This plate joins a slider's rollers, turntable and brake, and carries 245 N; 1,000 a year. From the turntable's axis, x along the track, M4 roller axles stand at (±46, ±59.5) and (16, ±30.5) mm; the two at y = −59.5 are fixed, the rest sit in eccentric nuts 8 mm in diameter and 6.4 mm high, tapped 0.5 mm off centre. The turntable, 58 mm across with a scale round its edge, needs an index mark and a flat for a 30 x 47 mm thrust bearing on top and, from below, a seat for a 32 x 4 mm ball bearing with a 1.5 mm O-ring above it; a crank beneath sweeps 31 mm toward −x, 42 degrees each way, and rises 2.8 mm into the plate at its pivot and 3.5 mm at its hub, which meets the bearing, while stops 68 mm wide over their travel meet its ends, a 16 mm deep brake block hangs at the front edge on two M3 screws at (±7.5, −63), a pan lock needs M3 threads at (−7.5, 62) and (7.5, 38), and a 12 x 6 mm level is let in.

I mill it from 6061, 115 x 142 x 10 mm, and anodise it with the fits masked. Counting only the 47 mm of full-thickness metal beside the crank's pocket, the load on a 119 mm roller span gives 245 × 119 / 4 / 783 = 9 MPa, so the 10 mm serves the seats and nuts more than strength.

The bearing seat is bored from below and stops at a 1.3 mm lip. The O-ring is squeezed to 1.2 mm between lip and bearing, and so pulls the turntable down on its thrust bearing.

The crank's pocket is 60 mm across, 4 mm deep and set 3 mm toward −x, because the crank swings only on that side. Centred on the axis and wide enough, it would break into the inner rollers' nut bores.

Those bores keep a 2 mm floor for the nuts to pull on. Recesses 80 mm wide and 4 mm deep in both ends let the plate run further before it meets the stops.

The model, in FreeCAD:

```python
"""Carriage plate. The origin is on the turntable's axis, at the plate's underside; PLATE_Z and TABLE_BEARING_Z count from the rails' axes."""

import FreeCAD as App
import Part
from FreeCAD import Vector

M3 = (3, 0.5)
M4 = (4, 0.7)
CLEAR_3 = 3.4
SINK_3 = 6
EDGE = 0.4  # chamfer on milled outlines
RAIL_Y = 45
BAR_D = 16
PLATE_L, PLATE_W, PLATE_T, PLATE_Z, PLATE_CORNER = 115, 142, 10, 10.5, 11.5
SCALLOP_X, SCALLOP_R, SCALLOP_DEEP = 29.5, 9, 4.5
RECESS_X, RECESS_W = 53.5, 80
LEVEL_AT, LEVEL_D, LEVEL_H = (-32, -36), 12, 6
ROLLER_X = 46
ROLLER_OFFSET = 14.5
INNER_ROLLER_X = 16
ECCENTRIC_D = 8
THROW = 0.5
ECCENTRIC_HOLE = 5.2
NUT_FLOOR = 2
SMALL_BEARING = 4, 5.6, 9, 4  # 684: bore, inner ring, outside, width
TABLE_BEARING, TABLE_BEARING_Z, TABLE_OPENING = (25, 28.4, 32, 4), 14, 27  # 6705
O_RING_ROOM = 1.2
CRANK_POCKET_X, CRANK_POCKET_D, CRANK_POCKET_H = -3, 60, 4
PRESS = 0.02  # half of it is the play round the table bearing's outer ring
BRAKE_T = 16
BRAKE_SCREW_X = 7.5
BRAKE_SINK = 4
TICK_L = 3.5
TICK_R = 0.5
TICK_DEEP = 0.25
INDEX_Y = -30
FOLLOWER_BASE = 24
PAN_BLOCK_Y = 50
PAN_BLOCK_SCREW = (7.5, -12)
ROLLERS = [(x, side * (RAIL_Y + ROLLER_OFFSET)) for side in (-1, 1) for x in (-ROLLER_X, ROLLER_X)]
ROLLERS += [(INNER_ROLLER_X, side * (RAIL_Y - ROLLER_OFFSET)) for side in (-1, 1)]
GUIDE_Y = (BAR_D + SMALL_BEARING[2]) / 2
GUIDES = (-FOLLOWER_BASE / 2, -GUIDE_Y), (FOLLOWER_BASE / 2, -GUIDE_Y), (0, GUIDE_Y)
ECCENTRICS = [(x + THROW, y) for x, y in (*ROLLERS[2:], GUIDES[2])]  # centres of the nuts' bores; the fifth is not in this plate
PAN_BLOCK_SCREWS = [(side * PAN_BLOCK_SCREW[0], PAN_BLOCK_Y + side * PAN_BLOCK_SCREW[1]) for side in (-1, 1)]
BRAKE_SCREWS = [(x, (BRAKE_T - PLATE_W) / 2) for x in (-BRAKE_SCREW_X, BRAKE_SCREW_X)]
TABLE_SEAT = TABLE_BEARING_Z + TABLE_BEARING[3] + O_RING_ROOM - PLATE_Z


def make_groove(radius, length):
    """What a ball mill cuts, along z."""
    groove = Part.makeCylinder(radius, length + 2 * radius, Vector(0, 0, -radius))
    rims = [e for e in groove.Edges if isinstance(e.Curve, Part.Circle)]
    return groove.makeFillet(radius - 0.01, rims)


def upright_edges(shape):
    return [e for e in shape.Edges if e.BoundBox.ZLength > PLATE_T / 2]


def drill(points, diameter, depth=PLATE_T):
    """Cylinders from the plate's top down."""
    return [Part.makeCylinder(diameter / 2, depth, Vector(x, y, PLATE_T - depth)) for x, y in points]


scallop_y = PLATE_W / 2 + SCALLOP_R - SCALLOP_DEEP
scallops = [
    Part.makeCylinder(SCALLOP_R, PLATE_T, Vector(x, y, 0))
    for x in (-SCALLOP_X, SCALLOP_X)
    for y in (-scallop_y, scallop_y)
]
recess = Part.makeBox(20, RECESS_W, PLATE_T, Vector(RECESS_X, -RECESS_W / 2, 0))
recess = recess.makeFillet(5.5, upright_edges(recess))
recesses = [recess, recess.translated(Vector(-2 * RECESS_X - 20, 0, 0))]

plate = Part.makeBox(PLATE_L, PLATE_W, PLATE_T, Vector(-PLATE_L / 2, -PLATE_W / 2, 0))
plate = plate.makeFillet(PLATE_CORNER, upright_edges(plate))
plate = plate.cut(scallops + recesses).removeSplitter()
recess_corners = [
    e
    for e in upright_edges(plate)
    if abs(e.CenterOfMass.x) > PLATE_L / 2 - 0.1 and abs(e.CenterOfMass.y) < RECESS_W / 2 + 1
]
plate = plate.makeFillet(1.5, recess_corners)
plate = plate.makeChamfer(EDGE, [e for e in plate.Edges if e.BoundBox.ZLength < PLATE_T / 2])

# from below
pockets = [
    Part.makeCylinder(CRANK_POCKET_D / 2, CRANK_POCKET_H, Vector(CRANK_POCKET_X, 0, 0)),
    Part.makeCylinder((TABLE_BEARING[2] + PRESS / 2) / 2, TABLE_SEAT),  # the outer ring slides
    Part.makeCylinder(TABLE_OPENING / 2, PLATE_T),
]
for pocket in pockets:
    plate = plate.cut(pocket)

# from above
holes = drill(ROLLERS[:2], M4[0])
holes += drill(ECCENTRICS[:4], ECCENTRIC_HOLE)
holes += drill(ECCENTRICS[:4], ECCENTRIC_D, PLATE_T - NUT_FLOOR)
holes += drill(PAN_BLOCK_SCREWS, M3[0])
holes += drill(BRAKE_SCREWS, CLEAR_3)
holes += drill(BRAKE_SCREWS, SINK_3, BRAKE_SINK)
holes += drill([LEVEL_AT], LEVEL_D + 0.1, LEVEL_H)
for hole in holes:
    plate = plate.cut(hole)

# the scale's index
index = make_groove(TICK_R, TICK_L)
index.rotate(Vector(0, 0, 0), Vector(1, 0, 0), 90)
index.translate(Vector(0, INDEX_Y, PLATE_T + TICK_R - TICK_DEEP))
plate = plate.cut(index).removeSplitter()

result = plate
Part.show(result)
```
